When a robot vacuum stops, or its dust box is carried to the bin, dirt must not fall back out of the inlet. Design the valve that prevents this. The inlet is 76 mm wide and 16 mm high with 2 mm corners, in a nearly upright wall, and the valve works on the inner side. Above the inlet there are 4.5 mm of flat wall before the filter begins. The blower gives up to 2,400 Pa, of which the valve should take very little, and it must close by itself. It meets dust, grit, hair and rinsing water, and opens at every start for years. One per robot, 60,000 a year.

A hinged door would need pins that grit could jam, so the valve is a plain sheet of rubber that bends. Chloroprene stands water and repeated bending. The sheet is 0.5 mm thick, 80 mm wide and 22 mm high, with 1.5 mm corners.

The top 4 mm is glued to the wall and just fits below the filter. The other 18 mm hangs over the inlet and overlaps it by 2 mm at the bottom and at each side, so it seals against the wall and can't be drawn through from inside.

It opens easily. As a strip held at the top, with a modulus of about 3 MPa, its edge bends some 13 mm under 30 Pa (pL⁴/8EI), about 1% of the suction. Its own weight and stiffness close it again. A flat outline without holes is cut from sheet on a steel-rule die, which costs little to make.

The part in CadQuery (millimetres):

```python
"""Mouth flap. It hangs inside the mouth from y = 0 and keeps the dust in; about 30 Pa of suction lifts it."""

import cadquery as cq

MOUTH_Y = 38
FLAP = (2 * MOUTH_Y + 4, 4, 18, 0.5)

width, glued, free, thick = FLAP
flap = (
    cq.Workplane("XY")
    .center(0, (glued - free) / 2)
    .rect(width, glued + free)
    .extrude(thick)
    .edges("|Z")
    .fillet(1.5)
)

result = flap
```
